This part takes the torque from a gearhead's shaft to a rover's printed nylon wheel. The datum is the wheel hub's outer face, on the axle.

- Shaft: 12 mm, ending 6 mm outside the datum. Its 4 mm key runs from 16 mm inside to 4 mm outside.
- Hub: 24.3 mm bore. A raised pad, 76 mm across and 5 mm high, stands on its face and may be cut to this part's outline with 0.15 mm play. Three pilot holes for 4.2 mm tapping screws lie on a 58 mm circle.
- Fixed housing: begins 18 mm inside the datum and must not be touched.
- Torque: 16 N·m for long periods, 45 N·m peak, both ways.
- Screws in nylon must not carry the torque.
- It comes off from outside, in dusty conditions. Six a year.

Nylon needs area, and the key needs strong metal. I use three lobes that bear on the hub with their flanks, so the screws need only hold the star in place. Their holes are 5.5 mm wide. Holes of 4.5 mm would leave 0.15 mm round a 4.2 mm screw, no more than the play at the flanks, and the screws could take torque. 5.5 mm leaves 0.65 mm and still carries an 8 mm screw head.

Each lobe is 26 mm wide and reaches a radius of 42 mm. Its straight flank touches about 11 × 5 mm of nylon, 24 mm from the axis. At 45 N·m that is some 630 N per lobe, or 12 MPa, which PA12 bears. Fillets of 7 mm join the lobes to the core.

At the key, 45 N·m at 6.6 mm is 6.8 kN on 20 × 1.9 mm: 180 MPa, reversing. That is two thirds of 6061's yield, so I choose 7075-T6.

The plate is 6 mm thick. A 24 mm boss goes 16 mm into the hub to give the key its full length, and stops 2 mm short of the housing. The star is milled, its bore reamed and the keyway broached.

CAD program (FreeCAD, mm):

```python
"""Wheel star. z runs along the axle: the hub's outer face lies at z = -86, and +z points into the hub."""

import math
import FreeCAD as App
import Part
from FreeCAD import Vector

HUB_FACE = -86
CAN_NOSE = -68
STAR_T, STAR_REACH, STAR_LOBE = 6, 29, 13
CLEAR = {2.5: 2.9, 3: 3.4, 4: 4.5, 5: 5.5, 6: 6.6, 8: 9}
KEYS = {10: (3, 6.4), 12: (4, 7.8), 14: (5, 9.3)}  # DIN 6885 keyway in a hub: width, reach from the axis
Z = Vector(0, 0, 1)


def sin(a):
    return math.sin(math.radians(a))


def cos(a):
    return math.cos(math.radians(a))


def circle(d, count, z=0, start=0):
    return [Vector(d / 2 * cos(a), d / 2 * sin(a), z) for a in (start + 360 * k / count for k in range(count))]


STAR_BOLTS = circle(2 * STAR_REACH, 3, HUB_FACE, 90)


def rod(d, z0, z1):
    return Part.makeCylinder(d / 2, z1 - z0, Vector(0, 0, z0))


def keyway(bore, z0, z1):
    width, reach = KEYS[bore]
    return Part.makeBox(reach, width, z1 - z0, Vector(0, -width / 2, z0))


def star_outline(z):
    core, r = 20, 7
    # each fillet touches the core circle at this angle from its lobe's axis
    b = math.degrees(math.asin((STAR_LOBE + r) / (core + r)))
    x, y = (core + r) * cos(b), STAR_LOBE + r  # fillet centre
    m = (90 + b) / 2
    edges = []
    for a in (90, 210, 330):

        def at(u, v):
            """A point u along the lobe and v across it."""
            return Vector(u * cos(a) - v * sin(a), u * sin(a) + v * cos(a), z)

        edges += [
            Part.Arc(
                at(core * cos(b), -core * sin(b)),
                at(x - r * cos(m), -y + r * sin(m)),
                at(x, -STAR_LOBE),
            ).toShape(),
            Part.LineSegment(at(x, -STAR_LOBE), at(STAR_REACH, -STAR_LOBE)).toShape(),
            Part.Arc(
                at(STAR_REACH, -STAR_LOBE),
                at(STAR_REACH + STAR_LOBE, 0),
                at(STAR_REACH, STAR_LOBE),
            ).toShape(),
            Part.LineSegment(at(STAR_REACH, STAR_LOBE), at(x, STAR_LOBE)).toShape(),
            Part.Arc(
                at(x, STAR_LOBE),
                at(x - r * cos(m), y - r * sin(m)),
                at(core * cos(b), core * sin(b)),
            ).toShape(),
            Part.Arc(
                at(core * cos(b), core * sin(b)),
                at(core * cos(60), core * sin(60)),
                at(core * cos(120 - b), core * sin(120 - b)),
            ).toShape(),
        ]
    return Part.Face(Part.Wire(edges))


front = HUB_FACE - STAR_T
# its lobes drive the wheel by their flanks, and the screws keep it in its nest
star = star_outline(front).extrude(Z * STAR_T)
star = star.fuse(rod(24, HUB_FACE, CAN_NOSE - 2)).removeSplitter()
star = star.cut(rod(12, front, CAN_NOSE))
star = star.cut(keyway(12, front, CAN_NOSE))
for spot in STAR_BOLTS:
    # wide round the 4.2 screws, so that the flanks bear first
    star = star.cut(Part.makeCylinder(CLEAR[5] / 2, STAR_T, spot, -Z))

result = star.removeSplitter()
Part.show(result)
```
